- Front half of a humanoid's chest shell. It also carries the screen that visitors touch.
- Datum: waist axis, x to the left and y to the back; heights from the pelvis top.
- Screen: 318 x 205 mm, 0.68 kg, back face 102 mm forward, centre 347 high, M4 threads on a 75 mm square.
- Frame: M3 threads at x = ±72, 456 high, 60 mm forward; and at x = ±40, 234 high, 87 mm forward.
- Electronics reach 88 mm forward.
- Shoulders: 90 mm barrels through (±164, 0, 439), rising outward at 25°.
- Top: 68 mm neck flange on the axis; 22 mm lifting bosses at x = ±68; a screen lead in a bush for a 16 mm hole at (-64, -36).
- The rear shell meets it at the axis, the belly shell at 243.5 high.
- 50 a year; it comes off with the screen on.

At 50 a year a mould this size would be slow to pay back, and the shape curves both ways, so the cover is sintered in PA12 with 2 mm walls and painted.

The screen decides the fixings. It covers heights from 244.5 to 449.5 mm, so I put two screws above it at 456 and two below it at 234. The lower pair sits on tabs that reach down behind the belly shell, which then hides them. The cover comes off without touching the screen.

Four pads, 22 mm across and 10 mm thick, carry the screen and spread a visitor's push into the thin wall. They stand about 5 mm proud of the skin, so the screen clears the curve.

Each pad has a counterbore from behind, 8 mm across and 4 mm deep, for the screen's screws. The pads end 92 mm forward and an M4 cap head is 4 mm high, so on plain pads the heads would reach the electronics at 88 mm with no gap, and a visitor's push would land there. In the counterbores the heads lie flush, 4 mm clear, and M4 x 12 screws through the 6 mm that is left reach 6 mm into the screen.

Openings for shoulders, neck and lifting bosses are 1 to 2 mm larger than what passes them. The edge toward the rear shell is cut back 0.2 mm, for an even seam.

The part in CadQuery (millimetres):

```python
"""Front chest cover."""

import math
import cadquery as cq

SHOULDER_X, SHOULDER_Z, SHOULDER_TILT = 164, 439, 25  # shoulder pitch flange, from the top of the pelvis
CLEAR = {2: 2.4, 2.5: 2.9, 3: 3.4, 4: 4.5, 5: 5.5, 6: 6.6}
WALL = 2  # printed covers
FAR = 400  # a cut that goes right through
FRAME_Y = 84
FRAME_SHEET = 3
CHEST_Y = 57
DECK_Z = 468
EYE_X = 68
BARREL_D = 90
BARREL_BACK = -50
DISPLAY_CABLE_HOLE = (-64, -36)
DISPLAY_BUSH = 16
BELLY_TOP = 244
# rows: up, right to left, front to back
CHEST_ROWS = [(BELLY_TOP, -106, 106, -98, 98, 8), (300, -122, 122, -98, 98, 6), (352, -152, 152, -97, 97, 4.5), (402, -164, 164, -94, 94, 4),
              (446, -158, 158, -87, 87, 4), (476, -152, 152, -84, 84, 4)]
CHEST_ENDS, CHEST_SEAM = dict(end=20, step=6), 0.4
CHEST_POSTS, CHEST_TABS = [(-72, 456), (72, 456)], [(-40, 234), (40, 234)]  # the screws lie above and below the display
DISPLAY_Y = -102
DISPLAY_Z = 347
VESA = 75
COVER_GRIP = 3
NECK_FLANGE = (68, 5)
SPANS = 20


def section(z, x0, x1, y0, y1, n, mid):
    """The front half of the outline at height z: x0 to x1 wide at depth mid, forward to y0. n: 2 an ellipse, 3 full, 6 nearly square."""
    x, half, deep = (x0 + x1) / 2, (x1 - x0) / 2, y0 - mid
    turns = [k * math.pi / 400 for k in range(401)]
    rise = [abs(math.sin(t)) ** (2 / n) if 0 < k < 400 else 0 for k, t in enumerate(turns)]
    fine = [cq.Vector(x + half * math.copysign(abs(math.cos(t)) ** (2 / n), math.cos(t)), mid + deep * r, z) for t, r in zip(turns, rise)]
    run = [0]
    for a, b in zip(fine, fine[1:]):
        run.append(run[-1] + (b - a).Length)
    points = [fine[0]]
    for k in range(1, SPANS):
        s = run[-1] * k / SPANS
        i = max(j for j, length in enumerate(run) if length <= s)
        points.append(fine[i] + (fine[i + 1] - fine[i]) * ((s - run[i]) / (run[i + 1] - run[i])))
    points.append(fine[-1])
    ways = [cq.Vector(0, math.copysign(run[-1] / SPANS, way * deep), 0) for way in (1, -1)]
    curve = cq.Edge.makeSpline(points, tangents=ways, parameters=[float(k) for k in range(SPANS + 1)], scale=False)
    return cq.Wire.assembleEdges([curve, cq.Edge.makeLine(cq.Vector(x0, mid, z), cq.Vector(x1, mid, z))])


def rounded(row, radius):
    """Rows that close the top flat, with an edge of that radius, from the top down."""
    z, x0, x1, y0, y1, n = row
    out = []
    for f in (0.12, 0.2, 0.3, 0.4, 0.5, 0.6, 0.7, 0.8, 0.87, 0.93, 0.97, 0.99, 1):
        edge = radius * (1 - f)
        out.append((z - radius * (1 - math.sqrt(1 - f * f)), x0 + edge, x1 - edge, y0 + edge, y1 - edge, n))
    return out


def even(rows, step):
    """Rows at even steps, on curves that pass through the given ones and never overshoot them."""
    steps = [math.hypot(b[0] - a[0], max(abs(v - u) for u, v in zip(a[1:5], b[1:5]))) for a, b in zip(rows, rows[1:])]
    rates = [[(v - u) / h for u, v in zip(a, b)] for a, b, h in zip(rows, rows[1:], steps)]
    slopes = [rates[0], *([2 * p * q / (p + q) if p * q > 0 else 0 for p, q in zip(a, b)] for a, b in zip(rates, rates[1:])), rates[-1]]
    out, count = [], max(round(sum(steps) / step), 20)
    for i in range(count):
        s, k = i * sum(steps) / (count - 1), 0
        while k < len(steps) - 1 and s > steps[k]:
            s, k = s - steps[k], k + 1
        t, h = s / steps[k], steps[k]
        out.append([(1 + 2 * t) * (1 - t) ** 2 * a + t * (1 - t) ** 2 * h * p + t * t * (3 - 2 * t) * b + t * t * (t - 1) * h * q
                    for a, b, p, q in zip(rows[k], rows[k + 1], slopes[k], slopes[k + 1])])
    return out


def body(rows, end, step, wall=0):
    """The smooth front half through rows (z, x0, x1, y0, y1, n). With wall: the room inside it, which runs past the open
    bottom and back."""
    if wall:
        near = [(rows[max(k - 1, 0)], rows[min(k + 1, len(rows) - 1)]) for k in range(len(rows))]
        rows = [(r[0], *(r[i] + wall * math.hypot(1, (b[i] - a[i]) / (b[0] - a[0])) * (1 if i % 2 else -1) for i in range(1, 5)), r[5])
                for r, (a, b) in zip(rows, near)]
    past = 1 if wall else 0
    bottom, *between, top = rows
    bottom = (bottom[0] - past, *bottom[1:])
    top = (top[0] - wall, *top[1:])
    rows = [bottom, *between, *rounded(top, end - wall)[::-1]]
    return cq.Workplane(obj=cq.Solid.makeLoft([section(*r, past) for r in even(rows, step)]))


def facing(y):
    """A workplane across y that is drawn on in x and z; its normal points forward."""
    return cq.Workplane("XZ", origin=(0, y, 0))


# half a printed cover, with sunk screw bosses that stand on the frame
post_y = -CHEST_Y - FRAME_SHEET
posts = facing(post_y).pushPoints(CHEST_POSTS).circle(5).extrude(80)
cover = (
    body(CHEST_ROWS, **CHEST_ENDS)
    .cut(body(CHEST_ROWS, wall=WALL, **CHEST_ENDS).cut(posts))
    .cut(facing(post_y).pushPoints(CHEST_POSTS).circle(CLEAR[3] / 2).extrude(COVER_GRIP))
    .cut(facing(post_y - COVER_GRIP).pushPoints(CHEST_POSTS).circle(3.3).extrude(80 - COVER_GRIP))
    .cut(facing(-CHEST_SEAM / 2).center(0, BELLY_TOP + 100).rect(FAR, FAR).extrude(-10))
)

plate_y = -FRAME_Y - FRAME_SHEET
for x, z in CHEST_TABS:  # they reach down behind the belly cover
    low, high = z - 6, BELLY_TOP + 12
    tab = facing(plate_y).center(x, (low + high) / 2).rect(16, high - low).extrude(COVER_GRIP).edges("|Y").fillet(3)
    block = facing(plate_y).center(x, BELLY_TOP + 7).rect(16, 10).extrude(9.8).edges("|Y").fillet(3)
    cover = cover.union(tab).union(block)
cover = cover.cut(facing(plate_y).pushPoints(CHEST_TABS).circle(CLEAR[3] / 2).extrude(COVER_GRIP))

tilt = math.radians(SHOULDER_TILT)
for way in (-1, 1):
    shoulder_seat = cq.Plane(
        origin=(way * SHOULDER_X, 0, SHOULDER_Z),
        xDir=(way * math.sin(tilt), 0, -math.cos(tilt)),
        normal=(way * math.cos(tilt), 0, math.sin(tilt)),
    )
    barrel = cq.Workplane(shoulder_seat).workplane(offset=BARREL_BACK).circle((BARREL_D + 1) / 2).extrude(40 - BARREL_BACK)
    eye = cq.Workplane("XY", origin=(way * EYE_X, 0, DECK_Z - 4)).circle(12).extrude(FAR + 4)
    cover = cover.cut(barrel).cut(eye)
cover = cover.cut(cq.Workplane("XY", origin=(0, 0, DECK_Z - 4)).circle((NECK_FLANGE[0] + 2) / 2).extrude(FAR + 4))


def display_rounds(d, y, depth):
    """Cylinders at the display's four screws, from y backward."""
    return facing(y).center(0, DISPLAY_Z).rarray(VESA, VESA, 2, 2).circle(d / 2).extrude(-depth)


result = (
    cover.union(display_rounds(22, DISPLAY_Y, 10))
    .cut(display_rounds(CLEAR[4], DISPLAY_Y, 10))
    .cut(display_rounds(8, DISPLAY_Y + 6, 4))  # the screw heads lie flush, clear of the electronics
    .cut(cq.Workplane("XY", origin=(*DISPLAY_CABLE_HOLE, DECK_Z)).circle(DISPLAY_BUSH / 2).extrude(20))
)
```
